The pointer shaft of a dial vacuum gauge: a toothed sector turns it through 264.6°, eleven times as far as the sector itself moves.

Lengths are from the front face of the movement's rear plate.

- Rear bearing: 1.2 mm hole in brass, from -1.5 to 0.
- Hairspring collet: 2 mm bore, from 0.4 to 2, pressed on and turned to set the spring.
- Sector: 165 teeth, module 0.3, 20°, profile shift -0.3, from 4 to 4.8, with its axis 27 mm away.
- Front bearing: 2.2 mm hole in brass, from 7 to 8.
- Pointer hub: from 10 to 14, with a 1:20 taper bore, 1.7 mm at the front. A finger pushes it on, and it comes off again to set the zero.

The sensing tube gives only 3.3 N mm here at full scale, so friction counts. The shaft runs dry in an unheated room and must not rust. We need 20,000 a year.

A ratio of 11 to a 165-tooth sector means 15 teeth. With so few, a standard tooth would be undercut at its root. A profile shift of +0.3 avoids that and matches the sector's -0.3, so the axes stay 27 mm apart.

The shaft is turned in one piece from free-cutting stainless steel, which does not rust and runs well in brass. The teeth are then hobbed. The shaft is 3 mm thick behind them and 3.5 mm in front, both less than the 3.9 mm root, so the hob runs out freely. The teeth reach from 3 to 6 mm and overlap the sector by about 1 mm on each side.

The pivots are 1.16 and 2.16 mm, with 0.04 mm of play. The thin rear one keeps friction low and carries no torque. A shoulder at 6.75 mm leaves 0.25 mm of end play.

The collet's seat is 2.02 mm, a light press fit. The nose tapers at 1:20 to 1.72 mm, so the hub wedges on and can still be pulled off.

The part in CadQuery (millimetres):

```python
"""Pinion."""

from math import acos, cos, degrees, radians, sin, tan
import cadquery as cq

STEM_Z = -29.5
BLOCK_FRONT = 8.5
MODULE = 0.3
PINION_TEETH = 15
SHIFT = 0.3
BACKLASH = 0.03
HOLDER_T = 1.5
PLATE_GAP = 7
END_PLAY = 0.25
HOLDER_Z = STEM_Z + BLOCK_FRONT
MOVEMENT_Z = HOLDER_Z + HOLDER_T
PINION_FACE = (3, 6)
PINION_PIVOT = 1.2
JOURNAL_D = 2.2
SHAFT_D = 3
RUNNING = 0.04
TIGHT = 0.02
NOSE_D = 1.7
NOSE_TAPER = 1 / 20
COLLET_BORE = 2
COLLET_LIFT = 0.4
COLLET_H = 1.6
COLLET_SEAT = COLLET_BORE + TIGHT, COLLET_LIFT + COLLET_H
POINTER_Z = -7


def revolved(*points):
    """A round body from its half section: (r, z)."""
    return cq.Workplane("XZ").polyline(points).close().revolve(360, (0, 0), (0, 1))


def shaft_section(start, steps):
    """The half section of a stepped shaft; each step is (diameter, z where it ends)."""
    starts = [start] + [z for _, z in steps]
    rim = [(d / 2, z) for (d, end), begin in zip(steps, starts) for z in (begin, end)]
    return [(0, start), *rim, (0, starts[-1])]


def tooth(teeth, shift):
    """The outline of one 20 degree involute tooth on +x."""
    pitch = MODULE * teeth / 2
    base, root, tip = pitch * cos(radians(20)), pitch + (shift - 1.4) * MODULE, pitch + (shift + 1) * MODULE

    def roll(r):
        angle = acos(base / r)
        return tan(angle) - angle

    def flank(r, side, at=None):
        half = radians(90 / teeth) + (shift * MODULE * tan(radians(20)) - BACKLASH / 2) / pitch + roll(pitch) - roll(r)
        return (at or r) * cos(half), side * (at or r) * sin(half)

    low = max(base, tip - 2.1 * MODULE)
    return (
        cq.Workplane("XY", origin=(0, 0, PINION_FACE[0]))
        .moveTo(*flank(low, -1))
        .threePointArc(flank(pitch, -1), flank(tip, -1))
        .lineTo(*flank(tip, 1))
        .threePointArc(flank(pitch, 1), flank(low, 1))
        .lineTo(*flank(low, 1, root))
        .lineTo(*flank(low, -1, root))
        .close()
    )


HUB_FRONT = 1.5
NOSE_L = 4.6
NOSE_END = POINTER_Z + HUB_FRONT - MOVEMENT_Z
ROOT_D = 2 * MODULE * (PINION_TEETH / 2 + SHIFT - 1.25)
PINION_STEPS = -HOLDER_T, [(PINION_PIVOT - RUNNING, 0), COLLET_SEAT, (SHAFT_D, PINION_FACE[0]), (ROOT_D, PINION_FACE[1]),
                           (3.5, PLATE_GAP - END_PLAY), (JOURNAL_D - RUNNING, NOSE_END - NOSE_L), (NOSE_D + TIGHT + NOSE_TAPER * NOSE_L, NOSE_END)]

pinion = revolved(*shaft_section(*PINION_STEPS)[:-2], ((NOSE_D + TIGHT) / 2, NOSE_END), (0, NOSE_END))
one_tooth = tooth(PINION_TEETH, SHIFT).extrude(PINION_FACE[1] - PINION_FACE[0])
for i in range(PINION_TEETH):
    pinion = pinion.union(one_tooth.rotate((0, 0, 0), (0, 0, 1), i * 360 / PINION_TEETH))

result = pinion
```
